- Closes the outside of a transformer's low-voltage coil and is its outermost solid layer, facing the 10 kV coil around it.
- Radii belong to half circles centred 87 to each side of the coil's centre.
- The foil's outermost turn lies at radius 119. The foil is 355 high, centred in a coil of 385.
- At one end an 80 x 6 copper bar lies within radius 119 and leaves upward. Its flat outer face is 112 from the half circle's centre.
- A film barrier stands outside, its inner face at radius 131. Cooling air rises in between.
- At a 75 kV impulse the air may give way. This part then shares the voltage with 4 mm of resin and 2 mm of barrier.
- A short circuit presses the foil inward, away from this part.
- Class F heat, indoor air up to 40 °C.
- Three per transformer, 900 a year.

This layer has to insulate; it needs no hoop strength, as a fault presses the foil inward. I wind it from glass cloth straight onto the coil and cure it with the winding, so no air film stays between them, except beside the copper bar, where the cloth bridges the step down to the foil.

It is 1 mm thick. With 4 of resin and 2 of barrier, a full impulse then puts 75 / 7 = 10.7 kV/mm on the solids. That is high and has to be proved by test. More thickness would come out of the air channel, which is 11 wide with the wrap at radius 120, and would stand in the way of the outer turns' heat.

The wrap runs the coil's full 385, so it reaches 15 past the foil's edge at each end and leaves no bare copper edge facing the 10 kV coil. It passes outside the copper bar, which leaves through the open top. A full oblong would bulge up to 119 - 112 = 7 clear of the bar's flat face, and taut cloth can't be wound like that: it runs straight across the bar. So the wrap has a flat there, 80 wide, with its inner face 112 from the half circle's centre. In front of the flat the air channel widens to 131 - 113 = 18.

CAD program (CadQuery, mm):

```python
"""LV wrap."""

import cadquery as cq

ARC_X = 87
COIL_H = 385
LV_R0, LV_PACKET, DUCT, WRAP_T = 83, 8, 6, 1  # three packets of six turns
LV_R1 = LV_R0 + 3 * LV_PACKET + 2 * DUCT
BAR_FACE = 112  # from the half circle's centre to the copper bar's outer face, at the -x end

inner = LV_R1
outer = LV_R1 + WRAP_T
height = COIL_H


def flattened(radius, flat):
    """A solid oblong whose -x end is cut flat, that far from the half circle's centre."""
    beyond = cq.Workplane("XY").box(radius, 2 * radius, 2 * height).translate((-ARC_X - flat - radius / 2, 0, 0))
    return (
        cq.Workplane("XY")
        .workplane(offset=-height / 2)
        .slot2D(2 * ARC_X + 2 * radius, 2 * radius)
        .extrude(height)
        .cut(beyond)
    )


# The cloth runs straight across the copper bar
result = flattened(outer, BAR_FACE + WRAP_T).cut(flattened(inner, BAR_FACE))
```
